- Job: carry two screw heads across two long slots in an aluminium tongue, so that the tongue can be slid and re-tightened many times.
- The tongue is 20 mm wide, and 19.4 mm across its flat top. Its slots run lengthwise, 5 mm either side of the centre line, and are 5.9 mm wide at their chamfered mouths.
- One M5 screw stands in each slot, side by side, 10 mm apart. Under each head lies a ribbed lock washer, 9 mm in diameter.
- Each screw pulls 3.5 kN.
- The screws have 14 mm of length for everything they pass, so keep the thickness under 2 mm.
- Indoor use with oil mist; 1,500 a year.

Set straight on the tongue, a 9 mm washer over a 5.9 mm slot mouth bears on about 15 mm² of aluminium. At 3.5 kN that is some 240 MPa, with ribs biting in at every re-tightening.

One plate under both heads cures this. It is 20 mm long, across the full tongue, and 12 mm wide along the slots. It rests on 7.6 × 12 = 91 mm², so 7 kN gives 77 MPa. The ribs now bite into stainless steel, and the tongue slides under a smooth face.

The two 5.5 mm holes sit 10 mm apart and keep the screws in line. At 1.5 mm thick it stays inside the allowance. It is a flat outline with two holes, so it is laser cut from sheet and tumbled. The corners have a 1 mm radius.

CAD program (build123d, mm):

```python
"""Washer plate."""

from build123d import *

M5_CLEAR = 5.5
SLOT_PITCH = 10
SLOT_YS = (SLOT_PITCH / 2, -SLOT_PITCH / 2)
PLATE_L, PLATE_W, PLATE_T, PLATE_R = 20, 12, 1.5, 1

with BuildPart() as plate:
    with BuildSketch():
        RectangleRounded(PLATE_W, PLATE_L, PLATE_R)
        with Locations(*[(0, y) for y in SLOT_YS]):
            Circle(M5_CLEAR / 2, mode=Mode.SUBTRACT)
    extrude(amount=PLATE_T)

result = plate.part
```
